Each ear of a talking reception robot holds a speaker, and this cap closes it. Children will poke at it.

- Seat: a round recess in the ear ring, 58.3 mm across at its floor and 2.5 mm deep.
- Speaker: 40 mm frame with a 34 mm cone, on the same axis; its front face lies 2 mm below the recess's floor.
- Speech has to come through clearly, but no finger may reach the cone.
- It should look like the crowned shell of a headphone and stand no more than 16 mm above the recess's floor.
- Load: a push of 20 N in the middle.
- Indoors, painted; 1,000 a year.

Sound and fingers pull against each other here, so the opening is split into many small holes. There are 91 of 2.6 mm, in five rings round a middle one. Together they open 91 × 5.3 = 483 mm², about half of the cone's 908 mm². At a pitch of 4.2 mm, 1.6 mm of plastic stays between neighbouring rings.

The cap is ABS, injection moulded with a 2 mm wall, and all its holes run along the mould's opening direction. It is 58 mm across, so it drops into the recess, and 13 mm high. The crown has a radius of about 45 mm, which stiffens the perforated middle against a push and keeps it well away from the cone. A low, nearly upright edge of 2.5 mm fills the recess's depth. The cap is glued in round this edge, since nothing else holds it in the ear.

CAD program (build123d, mm):

```python
"""Ear cap."""

import math
from build123d import *

THIN = 2


def polar(radius, count, first=0):
    turns = [math.radians(first + 360 * k / count) for k in range(count)]
    return [(radius * math.cos(t), radius * math.sin(t)) for t in turns]


def cap_form(d, high, wall=0):
    """A round crowned cap."""
    r, h = d / 2 - wall, high - wall
    edge = 2.5 - wall * 0.7
    with BuildPart() as form:
        with BuildSketch(Plane.XZ):
            with BuildLine():
                Polyline((0, h), (0, -bool(wall)), (r + 0.05 * bool(wall), -bool(wall)), (r - 0.1, edge))
                RadiusArc((r - 0.1, edge), (0, h), -((r - 0.1) ** 2 + (h - edge) ** 2) / (2 * (h - edge)))
            make_face()
        revolve(axis=Axis.Z)
    return form.part


EAR_CAP = (58, 13)
SOUND_HOLE, SOUND_PITCH, SOUND_RINGS = 2.6, 4.2, 5

with BuildPart() as piece:
    add(cap_form(*EAR_CAP))
    add(cap_form(*EAR_CAP, THIN), mode=Mode.SUBTRACT)
    with BuildSketch():  # sound holes over half the cone's area, which pass speech to 4.5 kHz
        with Locations((0, 0), *(spot for k in range(1, SOUND_RINGS + 1) for spot in polar(SOUND_PITCH * k, 6 * k))):
            Circle(SOUND_HOLE / 2)
    extrude(amount=EAR_CAP[1] + 1, mode=Mode.SUBTRACT)

result = piece.part
```
